A toy robot's right shoulder pod needs a coloured cover over the front of its outer top. Measured outward from the robot's middle and up from the floor, the pod's axis passes through 88/272 mm and leans 35° outward from vertical. Around that point the pod reaches 36 mm toward the head, 26 mm away from it and 32 mm forward, and it closes in a dome 45 mm further up the axis. The arm turns in an opening whose edge runs straight from 99.5/259 to 125/297 mm and must stay clear. The pod splits into front and back at the robot's middle plane and must still come apart for repair, so the cover may not bridge that joint. It may stand 2 mm proud, is handled by children indoors, and is needed 100,000 times a year.

The cover carries no load, so it is a thin skin that follows the pod. I mould it in blue ABS, 1.3 mm thick, with 0.12 mm beneath it for cement. It then stands 1.42 mm proud, within the 2 mm allowed.

It is cemented to the front shell only and ends 0.05 mm short of the middle plane, so the pod can still be opened. All of it lies forward of that plane, and the mould opens straight forward and back without side cores.

The lower edge sweeps in a curve from the top of the shoulder down to the arm opening. Along that opening the cut meets the curved skin at a flat angle and would leave a sharp lip, so that edge has a 0.7 mm chamfer. A decorative line, 1.1 mm wide, is only 0.35 mm deep and leaves 0.95 mm of skin under it.

CAD program (CadQuery, mm):

```python
"""Right shoulder cap front. X runs across from the robot's middle, negative on this right side, Y up from the floor and Z forward from the middle plane."""

import math
import cadquery as cq

CEMENT_GAP = 0.12
GROOVE_WIDTH = 1.1
POD_AT, POD_TILT = (88, 272), 35
POD_ROWS = [(-40, -25, 32, -29, 29, 2.3, 0), (-1, -26, 36, -32, 32, 2.3, 0), (15, -23, 33, -30, 30, 2.3, 0), (28, -21, 26, -26, 26, 2.3, 0), (45, -21, 19, -22, 22, 2.2, 0)]
POD_ENDS = (24, 17)
ARM_OPENING = [(99, 232), (99.5, 259), (125, 297), (150, 297), (150, 232)]
CAP_LIP = (114, 281, 18)
CAP_EDGE = [(60, 316), (68, 304), (71, 296), (77, 290), (89, 283), (95, 274), (96.5, 260)]
CAP_THICK, CAP_LINE = 1.3, [(115, 312), (109, 302), (101, 296)]


def bisect(values, x):
    """How many of the rising values are no greater than x."""
    return sum(value <= x for value in values)


def running(steps):
    """The distance covered before the first step and after each one."""
    run = [0]
    for step in steps:
        run.append(run[-1] + step)
    return run


def section(x, y0, y1, z0, z1, n, mid, slope):
    """The outline across X at x: y0 to y1 wide at height mid, z0 to z1 high. n: 2 an ellipse, 3 full, 6 nearly square. Both halves lean in from mid by slope, the draft."""
    y, half, edges = (y0 + y1) / 2, (y1 - y0) / 2, []
    for high in (z1 - mid, z0 - mid):
        lean = min(slope * abs(high), 0.6 * half)
        turns = [k * math.pi / 200 for k in range(201)]
        rise = [abs(math.sin(t)) ** (2 / n) if 0 < k < 200 else 0 for k, t in enumerate(turns)]
        fine = [cq.Vector(x, y + (half - lean * r) * math.copysign(abs(math.cos(t)) ** (2 / n), math.cos(t)), mid + high * r) for t, r in zip(turns, rise)]
        run = running((b - a).Length for a, b in zip(fine, fine[1:]))
        spots = [(bisect(run, s := run[-1] * k / 12) - 1, s) for k in range(1, 12)]
        points = [fine[0], *(fine[i] + (fine[i + 1] - fine[i]) * ((s - run[i]) / (run[i + 1] - run[i])) for i, s in spots), fine[-1]]
        ways = [cq.Vector(0, -lean, way * high).normalized() * (run[-1] / 12) for way in (1, -1)]
        edges.append(cq.Edge.makeSpline(points, tangents=ways, parameters=list(range(13)), scale=False))
    return cq.Wire.assembleEdges(edges)


def eased(rows, x):
    """The row at x, on a smooth curve through the given ones, and the rate at which each of its sizes changes there."""
    k = min(max(bisect([r[0] for r in rows], x) - 1, 0), len(rows) - 2)
    a, b, before, after = rows[k], rows[k + 1], rows[max(k - 1, 0)], rows[min(k + 2, len(rows) - 1)]
    h = b[0] - a[0]
    t, row, rates = (x - a[0]) / h, [], []
    for u, v, earlier, later in zip(a, b, before, after):
        p, q = h * (v - earlier) / (b[0] - before[0]), h * (later - u) / (after[0] - a[0])
        c2, c3 = 3 * (v - u) - 2 * p - q, 2 * (u - v) + p + q
        row.append(u + p * t + c2 * t * t + c3 * t ** 3)
        rates.append((p + 2 * c2 * t + 3 * c3 * t * t) / h)
    return row, rates


def station(rows, x, wall, ends):
    """The section at x, a wall further in, and drawn together near a closed end."""
    (_, *sides, n, mid), rates = eased(rows, x)
    y0, y1, z0, z1 = (size + way * wall * math.hypot(1, rate) for size, rate, way in zip(sides, rates[1:], (1, -1, 1, -1)))
    for tip, depth in ends:
        f = math.sqrt(1 - (1 - min(abs(x - tip) / depth, 1)) ** 2)
        y = (y0 + y1) / 2
        y0, y1, z0, z1 = y + (y0 - y) * f, y + (y1 - y) * f, mid + (z0 - mid) * f, mid + (z1 - mid) * f
    return x, y0, y1, z0, z1, n, mid


def body(rows, wall, start, end, at, draft=1.5, count=40):
    """A smooth solid along X through rows (x, y0, y1, z0, z1, n, mid). start, end: the depths of the domes that close its ends.
    With wall: the room inside (a negative wall: a skin outside)."""
    ends, span = [], []
    for row, depth, way in ((rows[0], start, 1), (rows[-1], end, -1)):
        ends.append((row[0] + way * wall, max(depth - wall, 1)))
        span.append(ends[-1][0] + way * 0.006 * ends[-1][1])
    fine = [station(rows, span[0] + (span[1] - span[0]) * (1 - math.cos(k * math.pi / 600)) / 2, wall, ends) for k in range(601)]
    run = running(math.hypot(b[0] - a[0], max(abs(v - u) for u, v in zip(a[1:5], b[1:5]))) for a, b in zip(fine, fine[1:]))
    wires = []
    for k in range(count):
        s = run[-1] * k / (count - 1)
        i = min(bisect(run, s), 600)
        a, b = fine[i - 1], fine[i]
        sizes = [u + (v - u) * (s - run[i - 1]) / (run[i] - run[i - 1]) for u, v in zip(a, b)]
        steep = min(math.hypot(1, max(abs(b[1] - a[1]), abs(b[2] - a[2])) / (b[0] - a[0])), 3)
        wires.append(section(*sizes, math.tan(math.radians(draft)) * steep).moved(cq.Location(at)))
    return cq.Workplane(obj=cq.Solid.makeLoft(wires))


POD_TURN = math.radians(90 - POD_TILT)
POD_PLANE = cq.Plane((*POD_AT, 0), (math.cos(POD_TURN), math.sin(POD_TURN), 0), (0, 0, 1))


def pod_form(wall):
    return body(POD_ROWS, wall, *POD_ENDS, POD_PLANE)


def score(points, z0, z1):
    """A blade along a smooth line, which cuts a panel line."""
    path, count = cq.Edge.makeSpline([cq.Vector(*p) for p in points]), 4 * len(points)
    left, right = (
        [path.positionAt(k / count) + path.tangentAt(k / count).cross(cq.Vector(0, 0, way * GROOVE_WIDTH / 2)) for k in range(count + 1)]
        for way in (1, -1)
    )
    return (
        cq.Workplane("XY", origin=(0, 0, z0))
        .spline([(p.x, p.y) for p in left])
        .lineTo(right[-1].x, right[-1].y)
        .spline([(p.x, p.y) for p in reversed(right)])
        .close()
        .extrude(z1 - z0)
    )


# All that lies below the edge of the shoulder cap.
cap_cut = (
    cq.Workplane("XY", origin=(0, 0, -45))
    .spline(CAP_EDGE)
    .lineTo(104, 258.5)
    .lineTo(104, 225)
    .lineTo(35, 225)
    .lineTo(35, 316)
    .close()
    .extrude(90)
)
arm_opening = cq.Workplane("XY", origin=(0, 0, -45)).polyline(ARM_OPENING).close().extrude(90)

cap_shell = (
    pod_form(-CEMENT_GAP - CAP_THICK)
    .cut(cap_cut)
    .cut(arm_opening)
    .cut(pod_form(-CEMENT_GAP))
)

# The left cap is parted as the torso is, and each half is cemented to its own shell.
front = cq.Workplane("XY", origin=(30, 240, 0.05)).box(110, 90, 49.95, centered=False)
cap = (
    cap_shell.intersect(front)
    .edges()
    .sort(lambda edge: (edge.positionAt(0.5) - cq.Vector(*CAP_LIP)).Length)[0]
    .chamfer(0.7)
)
cap = cap.cut(score(CAP_LINE, 3, 45).cut(pod_form(-CEMENT_GAP - CAP_THICK + 0.35)))

result = cap.mirror("YZ")
```
